A drone's battery slides in from the tail above the flight board. Design what it slides on. It keeps the battery off the leads, guides it onto its contacts and refuses it upside down. 30,000 a year; grams are scarce.

Datum: floor, midway between the rotors; y to the tail.

- Battery: 30 wide at its rim, z 45.4, underside at z 29, front at y -24.2 when latched; it may go 0.3 further. Below the rim it tapers by 0.6° a side: at z 31 it is 29.7 wide, with its front at y -24.05. Its lower long edges are bevelled by 1.8 mm, its upper ones square. The bevel under its nose is 1.3 mm.
- A contact header, 12 x 3.4 mm, stands up from the board, y -29 to -25.6. Its two blades, 0.6 thick at x ±3, reach back to y -19.5, z 33.5 to 37.5. Its solder joints must not take the push.
- Posts for 1.4 mm screws: (±13.4, -33.6), top z 28; (±11, 44), top z 25.6.
- The arms' leads come in from the sides below you, around y ±21.
- Inside the body, ±16.6 mm is free, but only ±15.6 between the front arms' springs, y -30.4 to -19.1, and ±15.4 between the posts at the tail, from y 60.8 on.

The well carries little more than the battery and the push of a hand, so a floor of 1 mm in moulded ABS is enough. Two rails, 3.5 mm high, guide the battery with about 0.4 mm on each side.

Near the tail, two sloping keys, 1.6 mm high, fill the corners under the battery's bevels. Upside down, its square edges run into them at once.

A collar surrounds the contact header with 0.1 mm of play. Its rear face at y -24.33 stops the battery after 0.3 mm of overtravel, so that the push goes into the well and its screws. At y -24.5, reckoned from the battery's rim, it would miss this by 0.17 mm: the battery's tapered front would meet it only after 0.47 mm, but the blades reach the bottom of the battery's socket after 0.4, so the push could end in the header's solder joints, which must not take it. A slot behind it lets the well drop over the header's blades.

The rear screws lie under the battery, so their heads are sunk in cups. The front ones lie ahead of it and need none. Two windows in the floor save about 1.2 g. The floor stays closed at the sides, where the rear arms' leads come in. Beside the front arms it is cut back to ±13.4 mm, clear of their springs and leads; that still covers the battery's flat underside, ±13.2 mm.

The part in build123d (millimetres):

```python
"""Battery well."""

import math
from functools import cache
from build123d import *

THIN = 1.0                                  # the floor, and the cups' walls and bottoms
DRAFT = 0.7
SMALL = dict(pilot=1.1, clear=1.6, well=3.0, boss=3.3)      # 1.4 mm tapping screw
SEAM = [(-90, 26.6), (-58, 26.6), (-46, 29.5), (-8, 29.5), (8, 13.5), (42, 13.5), (54, 29), (90, 29)]   # the seam of the body's shells, as y and z; the battery's underside lies at its last height
PACK_Z = SEAM[-1][1]
PACK_FROM = -24.2
PACK_HALF = 15
PACK_KEY, KEY_FROM = 1.8, 45                # the lower edges are bevelled, and pass two keys in the bay that refuse the lid's square ones
BAY_HALF = 15.2
RAIL = 1.2
OVERTRAVEL = 0.3                            # the pack goes in so much further than its catches need
COLLAR_REACH = 0.17                         # the collar stands so much further toward the tail, to meet the pack's tapered front in time
CONTACT_X = 3
CONTACT_HALF = 6
CONTACT_END = -19.5
BLOCK_Y = (-29, -25.6)
BLOCK_TOP = 39
WELL_FRONT, WELL_REAR, WELL_END, WELL_CUP, WELL_RAILS = (13.4, -33.6), (11, 44), 60.5, 3.4, (-12, 55)
WELL_WINDOWS = [(11.5, 20, 47), (47, 13, 17)]       # middle, width and length; clear of the arms' leads


def lean(height, angle=DRAFT):
    return abs(height) * math.tan(math.radians(angle))


def oblong(x0, x1, y0, y1):
    return [(x0, y0), (x1, y0), (x1, y1), (x0, y1)]


def inset(points, distance):
    """The polygon with every side moved inward."""
    corners = [Vector(*p) for p in points]
    turn = math.copysign(1, sum(a.cross(b).Z for a, b in zip(corners, corners[1:] + corners[:1])))
    normals = [Vector(0, 0, turn).cross(b - a).normalized() for a, b in zip(corners, corners[1:] + corners[:1])]
    moved = [c + (m + n) * (distance / (1 + m.dot(n))) for c, m, n in zip(corners, normals[-1:] + normals, normals)]
    return [(v.X, v.Y) for v in moved]


def faceted(*rings, curve=None):
    """A solid through rings of points; the point at index curve is the pole of a parabola."""
    def sides(ring):
        pairs = list(zip(ring, ring[1:] + ring[:1]))
        return [Edge.make_bezier(*ring[k - 1:k + 2]) if k == curve else Edge.make_line(*p) for k, p in enumerate(pairs) if k + 1 != curve]

    faces = [Face(Wire(sides(rings[0]))), Face(Wire(sides(rings[-1])))]
    for near, far in zip(rings, rings[1:]):
        for e, f in zip(sides(near), sides(far)):
            a, b, c, d = e @ 0, e @ 1, f @ 1, f @ 0
            flat = e.geom_type == GeomType.LINE and abs((b - a).cross(d - a).normalized().dot(c - a)) < 1e-7
            faces.append(Face(Wire.make_polygon([a, b, c, d])) if flat else Face.make_surface_from_curves(e, f))
    return Solid(Shell(faces))


def level(points, z):
    return [(x, y, z) for x, y in points]


def block(points, z0, z1, draft=DRAFT):
    """A polygon at z0, drawn to z1 with draft: it narrows on the way, or widens if the draft is negative."""
    return faceted(level(points, z0), level(inset(points, lean(z1 - z0, draft)), z1))


def along_y(points, y0, y1):
    return faceted(*[[(x, y, z) for x, z in points] for y in (y0, y1)])


def peg(x, y, d, z0, z1, draft=DRAFT):
    """A round post or core pin from its root at z0 to its tip at z1, where it is d across."""
    plane = Plane((x, y, z0), x_dir=(1, 0, 0), z_dir=(0, 0, z1 - z0))
    if not draft:
        return Solid.make_cylinder(d / 2, abs(z1 - z0), plane)
    return Solid.make_cone(d / 2 + lean(z1 - z0, draft), d / 2, abs(z1 - z0), plane)


def rod(x, y, d, z0, z1):
    return peg(x, y, d, z0, z1, 0)


def cut(*solids):
    add(list(solids), mode=Mode.SUBTRACT)


def both_sides(solid):
    return [solid, solid.mirror(Plane.YZ)]


def both_hands(x, y):
    return [(x, y), (-x, y)]


def well_cups():
    return [rod(*at, SMALL["well"], PACK_Z - WELL_CUP + THIN, PACK_Z + 1) for at in both_hands(*WELL_REAR)]


@cache
def make_battery_well():
    """The floor between the leads and the pack, with its rails, its keys and the contact block's collar"""
    x, y = WELL_FRONT
    floor, outer, (start, _) = PACK_Z - THIN, BAY_HALF + RAIL, WELL_RAILS
    side = [(x + 2, y - 2.2), (x + 2, y + 2.2), (x, y + 4), (x, start - 2), (outer, start), (outer, WELL_END)]
    toe, high = PACK_HALF - PACK_KEY + 0.4, PACK_KEY - 0.2
    with BuildPart() as well:
        add(block(side + [(-a, b) for a, b in side[::-1]], floor, PACK_Z))
        add(both_sides(block(oblong(BAY_HALF, outer, *WELL_RAILS), floor, PACK_Z + 3.5)))
        add(both_sides(along_y([(toe, PACK_Z), (outer - 0.2, PACK_Z), (outer - 0.25, PACK_Z + high), (toe + high, PACK_Z + high)], KEY_FROM, WELL_END - 0.1)))
        add(block(oblong(-CONTACT_HALF - RAIL, CONTACT_HALF + RAIL, BLOCK_Y[0] - RAIL, PACK_FROM - OVERTRAVEL + COLLAR_REACH), PACK_Z, PACK_Z + 2.9))
        cut(block(oblong(-CONTACT_HALF - 0.1, CONTACT_HALF + 0.1, BLOCK_Y[0] - 0.1, BLOCK_Y[1] + 0.1), floor, BLOCK_TOP, -DRAFT))
        cut(block(oblong(-CONTACT_X - 0.7, CONTACT_X + 0.7, BLOCK_Y[1], CONTACT_END + 0.4), floor, BLOCK_TOP, -DRAFT))
        add([rod(*at, SMALL["well"] + 2 * THIN, PACK_Z - WELL_CUP, floor) for at in both_hands(*WELL_REAR)])
        cut(*well_cups(), *[rod(*at, SMALL["clear"], floor - WELL_CUP, PACK_Z) for at in both_hands(x, y) + both_hands(*WELL_REAR)])
        with BuildSketch(Plane.XY.offset(floor)):
            for middle, *size in WELL_WINDOWS:
                with Locations((0, middle)):
                    RectangleRounded(*size, 3)
        extrude(amount=THIN, mode=Mode.SUBTRACT)
    return well.part


result = make_battery_well()
```
